This panel closes the upper left side of the exoskeleton's back box and keeps fingers away from valves and wiring. Positions are y to the rear from the shoulder studs' axis and z up from the frame's underside.

The panel lies on the flat side of an upright, y = -12.5 to 12.5, which has pilot holes for 4.2 mm screws at z = 180 and 250. An M6 stud end stands out at y = 250.5, z = 285, from a spacer that ends level with the upright. The spacer stands on a hoop of steel channel, whose side lies 12.5 mm inside the panel; the hoop runs up inside the door and forward under the lid. Round sleeves of 18 mm diameter leave the upright at z = 365 and 425. A battery hatch ends below at z = 136, the rear door's inner face is at y = 260, and the lid's underside is at z = 455.5, with a 12 mm radius at the rear.

Two 6 mm tubes and two 4 mm leads come out in a bundle at y = 85, z = 415, and as many at y = 75, z = 160. They must not chafe. It sees only knocks and hand pressure, indoors. Ten a year.

Nothing here needs a bend, so the panel is a flat piece of 2 mm aluminium 5052-H32, cut by laser, deburred and painted black. It takes knocks without splintering, and ten a year justify no tool. It weighs 440 g. PET would save 210 g, but is too soft for the lower edge, as the last paragraph shows.

It measures 272 by 318 mm. The edges stop 1 mm above the hatch and 0.5 mm short of door and lid, and the upper rear corner has the lid's 12 mm radius.

The upper front corner is cut away above z = 345 and forward of y = 15. That leaves 11 mm below the lower sleeve and 6 mm behind both, so the panel clears the sleeves as it comes off. It does not come straight off, for farther out the shoulder's brackets reach back to y = 23. With tubes and leads drawn out of the grommets, and the stand's stay undone, it is pulled 35 mm out and then 10 mm to the rear.

Each bundle is about 17 mm across. A 30 mm hole takes a rubber grommet with a 24 mm bore, which protects the tubes and leaves slack. The screw holes are 5.5 mm for 4.2 mm screws, and the holes for the stud and three M6 bolts are 6.6 mm.

Screws and stud alone would hold the panel too loosely to keep fingers out. Above the stud 170 mm would stand free, and in PET, at 2800 N/mm2, a push of only 3 N would bend the top edge by 3 × 170³ / (3 × 2800 × 163) = 11 mm; the lower rear corner would be free too. So three M6 x 25 bolts, at y = 30 and 200, z = 446, and at y = 250.5, z = 150, hold it to the hoop through 12.5 mm spacers. The hoop's designer is asked for three 6.6 mm holes to match. The bolts' lock nuts are reached with lid and rear door off.

The lower edge still spans 238 mm from the upright to its bolt, with nothing behind it to bolt to. Taken as a strip 80 mm wide, in PET it would bend under 10 N by 10 × 238³ / (48 × 2800 × 53) = 19 mm, and let a finger in over the hatch. Aluminium, at 70000 N/mm2, bends 0.8 mm, and 4 mm under a hand's 50 N. It needs the bolts all the same: without them 50 N on the lower rear corner could twist it by 3 × 50 × 238 × 148 / (26000 × 2³) = 25 mm, so it would give until it struck the hoop, 12.5 mm in.

The model, in FreeCAD:

```python
"""Side panel left."""

import math

import FreeCAD as App
import Part
from FreeCAD import Vector

CHANNEL = (25, 15, 1.5)  # mounting channel: web, flange, thickness
WEB, FLANGE, GAUGE = CHANNEL
FLANGE_LINE = 9.5  # bolt line of a flange, from the web's outer face
CORNER_R = 12  # the lid's radius at the rear
SHEET = 2  # aluminium, as thick as the PET cladding round it
THICK = 4  # plate between the frame's top and the hoop
CLEAR = {4: 4.5, 5: 5.5, 6: 6.6, 8: 9, 10: 11, 12: 13}
SCREW_CLEAR = 5.5
GROMMET = (30, 24, 37)  # hole, bore, outside
BACK_H = 450
BACK_DEPTH = 260
CROSS_STUD_Z = (120, 285)
PORT_AT = {"arm": (85, 415), "leg": (75, 160)}  # y, z of the hose ports
HATCH_TOP = 136
BALL_HOLES = 60
SHOULDER_Z = 395
BOTH = (1, -1)


def outline(x, corners):
    """A face at x through corners (y, z, radius)."""
    points = [Vector(x, y, z) for y, z, r in corners]
    arcs = []
    for i, p in enumerate(points):
        r = corners[i][2]
        u = (points[i - 1] - p).normalize()
        v = (points[(i + 1) % len(points)] - p).normalize()
        half = u.getAngle(v) / 2
        setback = r / math.tan(half)
        middle = p + (u + v).normalize() * (r / math.sin(half) - r)
        arcs.append((p + u * setback, middle, p + v * setback))
    edges = []
    for i, arc in enumerate(arcs):
        edges.append(Part.makeLine(arcs[i - 1][2], arc[0]))
        edges.append(Part.Arc(*arc).toShape())
    return Part.Face(Part.Wire(edges))


def flat_piece(x, corners, t, holes):
    """A plain cut plate, from x up. holes: {diameter: [(y, z), ...]}."""
    plate = outline(x, corners).extrude(Vector(t, 0, 0))
    drills = [
        Part.makeCylinder(d / 2, 3 * t, Vector(x - t, y, z), Vector(1, 0, 0))
        for d, places in holes.items()
        for y, z in places
    ]
    return plate.cut(drills)


HOOP_TOP = BACK_H + THICK + GAUGE
SHOULDER_STUD_Z = [SHOULDER_Z + k * BALL_HOLES / 2 for k in BOTH]
SIDE_SCREWS = [(0, 180), (0, 250)]
SIDE_BOLTS = [(30, HOOP_TOP - FLANGE_LINE), (200, HOOP_TOP - FLANGE_LINE), (BACK_DEPTH - FLANGE_LINE, 150)]  # through spacers into the hoop

step = SHOULDER_STUD_Z[1] - 20
corners = [
    (-WEB / 2, HATCH_TOP + 1, 3),
    (BACK_DEPTH - 0.5, HATCH_TOP + 1, 3),
    (BACK_DEPTH - 0.5, HOOP_TOP - 0.5, CORNER_R),
    (FLANGE, HOOP_TOP - 0.5, 3),
    (FLANGE, step, 3),
    (-WEB / 2, step, 3),
]
holes = {
    SCREW_CLEAR: SIDE_SCREWS,
    CLEAR[6]: [(BACK_DEPTH - FLANGE_LINE, z) for z in CROSS_STUD_Z[1:]] + SIDE_BOLTS,
    GROMMET[0]: PORT_AT.values(),
}

result = flat_piece(-SHEET / 2, corners, SHEET, holes)
Part.show(result)
```
